Design the padded waist belt of a walking harness, in its middle size.

- It fits waists from 0.85 to 1.0 m and opens at the front only.
- A load-bearing 50 mm strap is sewn round the outside; the belt spreads that strap's pressure on the body.
- A patient leaning forward at 30 degrees presses on the front with up to 780 N.
- A patch of hook tape, 90 mm along the belt and 150 mm high, is sewn under the outer end and must find something to grip at every setting.
- Edge tape adds 8 mm along both long edges and round the outer end. The finished height may be up to 220 mm.
- It is worn over clothes and wiped between patients.
- Annual need in this size and its two sisters together: 120.

Pressure and overlap decide this part. I use 5 mm padded cloth, 184 mm high, which becomes 200 mm with the edge tape. Across a front about 350 mm wide, 780 N gives 780/(350 × 184) = 0.012 N/mm². That is the mean, with the closed belt pulling over its whole height. Soft cloth 5 mm thick spreads the strap's own pressure only about 5 mm to each side, so if the strap alone is tight, the body feels 780/(350 × 60) = 0.037 N/mm², three times as much. The belt must therefore be closed snugly first, and the strap drawn up after it.

The belt is one strip about 1.15 m long. As drawn it is 0.88 m round. The outer end closes just past the middle of the front, and the inner end runs on underneath to the wearer's left hip. That overlap is about 250 mm. Let out to 1.0 m, it still has about 130 mm, more than the 90 mm hook patch needs.

Cloth faced all over with loop velour would let the hook tape grip wherever it lands. But a pile cannot be wiped clean, so such a belt would miss that need over its whole outside. I therefore use cloth with smooth coated faces, and loop velour takes the place of the coated face only on the outside of the last 300 mm at the inner end. The cloth stays 5 mm thick there. The hook tape lands on that pile at every setting: at 0.85 m it reaches to about 280 mm from the inner end, and at 1.0 m it stops about 40 mm short of that end. The pile itself still cannot be wiped, so a belt soiled on it must be washed before the next patient.

The outer end has 32 mm corner radii, which the edge tape can follow and which do not lift like square corners. The inner end stays square, because it lies hidden. The strip is cut flat and laid round.

The part in CadQuery (millimetres):

```python
"""Vest belt. Smooth coated cloth; only the outside of the last 300 mm at the inner end is loop velour, which the hook tape under its flap grips."""

import math
import cadquery as cq

WEB_T = 1.5
HEM_W = 8
VEST_T = 5
BELT_Z = 805
BELT_TOP = 1005
FLAP_R = 40
BELT_BACK, BELT_HALF, BELT_BACK_R, BELT_SIDE_Y, BELT_SIDE_R, BELT_TURN = 74, 176, 50, -4, 55, 66
BELT_FACET = 80
BELT_FRONT_R = 50
BELT_LAP = 52


def heading(angle):
    return cq.Vector(math.cos(math.radians(angle)), math.sin(math.radians(angle)))


def course(stations):
    """The straights and turns of a band's centre line. A station (x, y, r) is a centre that it passes at radius r, anticlockwise if r is positive; its two ends have r = 0.
    Gives (start, end, direction) of each straight, and the angle of each turn between them."""
    straights = []
    for (x0, y0, r0), (x1, y1, r1) in zip(stations, stations[1:]):
        way = math.degrees(math.atan2(y1 - y0, x1 - x0) - math.asin((r1 - r0) / math.hypot(x1 - x0, y1 - y0)))
        straights.append((cq.Vector(x0, y0) - heading(way + 90) * r0, cq.Vector(x1, y1) - heading(way + 90) * r1, way))
    turns = [(b[2] - a[2]) % math.copysign(360, r) for a, b, (_, _, r) in zip(straights, straights[1:], stations[1:])]
    return straights, turns


def course_edge(stations, aside=0):
    """The line that runs beside a course, so far to its left.
    Gives its start, the (end of straight, middle of arc, end of arc) of each turn, and its end."""
    straights, turns = course(stations)
    bends = []
    for (x, y, r), (_, _, way), angle in zip(stations[1:], straights, turns):
        bends.append([cq.Vector(x, y) - heading(way + 90 + angle * share) * (r - aside) for share in (0, 0.5, 1)])
    start = straights[0][0] + heading(straights[0][2] + 90) * aside
    end = straights[-1][1] + heading(straights[-1][2] + 90) * aside
    return start, bends, end


def band_section(stations, thickness):
    """The edge view of a band of cloth or sheet along its course: up one side and back down the other."""
    returning = [(x, y, -r) for x, y, r in reversed(stations)]
    section = cq.Workplane("XY")
    for side in (stations, returning):
        start, bends, end = course_edge(side, thickness / 2)
        section = section.moveTo(start.x, start.y) if side is stations else section.lineTo(start.x, start.y)
        for bend_start, bend_middle, bend_end in bends:
            section = section.lineTo(bend_start.x, bend_start.y).threePointArc(
                (bend_middle.x, bend_middle.y), (bend_end.x, bend_end.y)
            )
        section = section.lineTo(end.x, end.y)
    return section.close()


def band(stations, thickness, width):
    return band_section(stations, thickness).extrude(width / 2, both=True)


BELT_PLY = VEST_T + WEB_T
FACET_OUT, FACET_ALONG = heading(-BELT_TURN), heading(-BELT_TURN - 90)
BELT_BACK_CENTRE = cq.Vector(BELT_HALF - BELT_BACK_R, BELT_BACK - BELT_BACK_R)
BELT_SIDE_CENTRE = cq.Vector(BELT_HALF - BELT_SIDE_R, BELT_SIDE_Y)
FACET_START = BELT_SIDE_CENTRE + FACET_OUT * BELT_SIDE_R
BELT_FRONT_CENTRE = FACET_START + FACET_ALONG * BELT_FACET - FACET_OUT * BELT_FRONT_R
BELT_FRONT = BELT_FRONT_CENTRE.y - BELT_FRONT_R


def round_the_hip(grow, front=BELT_FRONT_CENTRE):
    """The belt's three corners on the right as seen from in front (+x, the wearer's left), listed from the front."""
    return [
        (front.x, front.y, BELT_FRONT_R + grow),
        (BELT_SIDE_CENTRE.x, BELT_SIDE_Y, BELT_SIDE_R + grow),
        (BELT_BACK_CENTRE.x, BELT_BACK_CENTRE.y, BELT_BACK_R + grow),
    ]


def on_the_left(corners):
    return [(-x, y, r) for x, y, r in reversed(corners)]


def belt_course():
    """The inner end runs on inside the belt to the wearer's left hip, at +x."""
    tucked = BELT_FRONT_CENTRE + FACET_ALONG * (BELT_PLY / FACET_ALONG.y)
    return [
        (-BELT_LAP, BELT_FRONT, 0),
        *round_the_hip(0),
        *on_the_left(round_the_hip(0, front=tucked)),
        *round_the_hip(-BELT_PLY)[:2],
        (BELT_HALF - BELT_PLY, BELT_SIDE_Y + VEST_T, 0),
    ]


stations = belt_course()
thickness = VEST_T
width = BELT_TOP - BELT_Z
within = HEM_W

start, _, way = course(stations)[0][0]
start += heading(way) * within
strip = band([(start.x, start.y, 0), *stations[1:]], thickness, width - 2 * within)
flap = strip.faces(cq.selectors.NearestToPointSelector(start.toTuple()))

result = flap.edges("|Y").fillet(FLAP_R - within)
```
